A free-standing lifting column for 80 kg may not be bolted to the floor. This plate joins the column to its feet and is also ballast.

Datum: the plate's centre.
- Column flange on top: 400 mm square, clearance holes for M20 on a 320 mm square. Four M12 jack screws in it, at x = ±115, y = ±160, press on the plate to set the column plumb.
- Six foot blocks, 120 mm square, welded below at x = −590, 0 and 590, y = ±590.
- Three runners, 60 mm wide, welded below along y between the blocks.
- Each foot has a 17 mm hexagon on its upper end, to be turned from above.
- The bare base is lifted by four M12 eyes.
- Worst moment from the column: 4.6 kN m, from any side.
- The plate must weigh at least 290 kg.
- Floor bay: 1.5 m square. Indoors; people step on the edge.
- 120 a year.

Weight is wanted here, so plain S235 plate does the job: 1.3 × 1.3 m × 25 mm, less its holes, is about 328 kg. At 1,300 mm the edge lies flush with the outer foot blocks, inside the bay.

The 25 mm also gives the M20 bolts a full thread in the plate itself, so nobody has to hold nuts underneath. Once the column stands on its jack screws, it tips over the pair at 115 mm, 275 mm from the far bolts: the 4.6 kN m pulls these with up to 4.6 × 10⁶ / (2 × 275) = 8.4 kN each.

The outline and the large holes are laser-cut. The threads, four M20 on 320 mm and four M12 for the eyes on 480 mm, are tapped after the blocks are welded on. Six 55 mm holes over the feet let a socket wrench through. Edges and open threads get a 0.5 mm chamfer, since the plate is too heavy to tumble and hands and shoes meet it.

The model, in build123d:

```python
"""Base plate. The origin is the middle of its underside; z points up."""

from build123d import *

EDGE_BREAK = 0.5  # on cut edges and open holes that a hand meets, where the piece isn't tumbled
BASE_W = 1300
BASE_T = 25
BLOCK_W = 120
FOOT_AT = [(i * (BASE_W - BLOCK_W) / 2, j * (BASE_W - BLOCK_W) / 2) for j in (-1, 1) for i in (-1, 0, 1)]
FOOT_KEY_HOLE = 55
LIFTING_PITCH, LIFTING_M = 480, 12  # for the eyes that the base is lifted by
BOLT_PITCH = 320


def grid(x, y=None):
    """The four corners of a hole pattern."""
    return [(i * x / 2, j * (y or x) / 2) for i in (-1, 1) for j in (-1, 1)]


def spun(*corners):
    """The solid that an outline of (radius, z) sweeps about z."""
    return Solid.revolve(Face(Wire.make_polygon([(r, 0, z) for r, z in corners])), 360, Axis.Z)


def eased(d, through):
    """A hole through a plate, up from the origin, with both its mouths broken."""
    r, mouth = d / 2, d / 2 + EDGE_BREAK
    return spun((0, 0), (mouth, 0), (r, EDGE_BREAK), (r, through - EDGE_BREAK), (mouth, through), (0, through))


with BuildPart() as plate:
    with BuildSketch():
        RectangleRounded(BASE_W, BASE_W, 5)
        with Locations(*FOOT_AT):
            Circle(FOOT_KEY_HOLE / 2, mode=Mode.SUBTRACT)  # a socket wrench levels the feet from above
    extrude(amount=BASE_T)
    chamfer(plate.edges().filter_by(Plane.XY), EDGE_BREAK)
    with Locations(*grid(BOLT_PITCH)):
        add(eased(20, BASE_T), mode=Mode.SUBTRACT)
    with Locations(*grid(LIFTING_PITCH)):
        add(eased(LIFTING_M, BASE_T), mode=Mode.SUBTRACT)

result = plate.part
```
